750 a year, five to a tank: an inner wall for a flat diesel tank under a generator set. The tank is of 2 mm mild steel with a 2.5 mm lid, and its large flat faces can't hold pressure alone. Your part must tie lid to floor and calm the fuel in transport, yet let fuel and air pass freely along the tank.

Measure from the inside of the floor, at mid-width. The side walls stand 636 mm either side, and the lid's underside lies 149.5 mm up. The part goes in before the lid. After that it can only be reached through the lid, which has a row of twelve 10 mm holes for plug welds, 100 mm apart and centred, 15 mm behind the part's front face.

The leak test is at 5 kPa. Neighbouring parts stand up to 510 mm away, so each holds about 5,000 × 0.51 × 1.27 = 3.2 kN. It lives in diesel.

The lid pulls on this wall with 3.2 kN through twelve plug welds, or 270 N each, which is light work for 2 mm sheet. I use S235, like the tank, laser-cut and folded. It stays bare, since diesel covers it and paint would come off into the filters.

A 25 mm flange at the top gives the plug welds a land, with 10 mm of sheet beyond their centres. A second flange at the bottom rests on the floor for welding. Together they make the wall a channel that also stiffens the tank from side to side. It is 1,271.6 mm long, which leaves 0.2 mm at each end to drop it in.

Six 70 mm holes at 200 mm pitch let the fuel level out while most of the web still stops a wave. The corners are cut back by 20 mm. Fuel can then run past along the floor, and air along the lid, where the round holes don't reach.

The part in CadQuery (millimetres):

```python
"""Tank baffle. A beam from wall to wall, welded to both, to the floor and to the lid; fuel and air pass its sniped corners.

x runs across the tank from mid-width, y up from the underside of the 2 mm floor, z back from the front face. The inside of the floor is at y = 2.
"""

import cadquery as cq

DECK = 230
BEND_R = 4
SKID_H = 160
SKID_Z = DECK - SKID_H
CROSS_H = 156
TRAY_T = 1.5
TANK_HALF = 638
TANK_T = 2
RUNNER = (40, 2600, 3)
TANK_Z0, TANK_Z1 = SKID_Z + TRAY_T + RUNNER[2], SKID_Z + CROSS_H
BAFFLE_SNIPE = 20
BAFFLE_GAP = 0.2
BOTH = (-1, 1)


def trough(length, y0, y1, z0, z1, radius):
    """A block along x with the two long edges of its front face, at z0, rounded."""
    return (
        cq.Workplane("XY")
        .box(length, y1 - y0, z1 - z0, centered=(True, False, False))
        .translate((0, y0, z0))
        .edges("|X").edges("<Z")
        .fillet(radius)
    )


half, low, high, snipe = TANK_HALF - TANK_T - BAFFLE_GAP, TANK_T, TANK_Z1 - TANK_Z0, BAFFLE_SNIPE
length = 2 * (half - snipe)

# The sheet with its bottom and top flanges
part = trough(length, low, high, 0, 25, BEND_R + TANK_T).cut(
    trough(length, low + TANK_T, high - TANK_T, TANK_T, 25, BEND_R)
)

# Sniped ends
for side in BOTH:
    root, tip = side * (half - snipe), side * half
    end = (
        cq.Workplane("XY")
        .polyline([(root, low + snipe / 2), (tip, low + snipe), (tip, high - snipe), (root, high - snipe / 2)])
        .close()
        .extrude(TANK_T)
    )
    part = part.union(end)

# Holes through the sheet
holes = (
    cq.Workplane("XY", origin=(0, high / 2, 0))
    .rarray(200, 1, 6, 1)
    .circle(70 / 2)
    .extrude(7, both=True)
)
result = part.cut(holes)
```
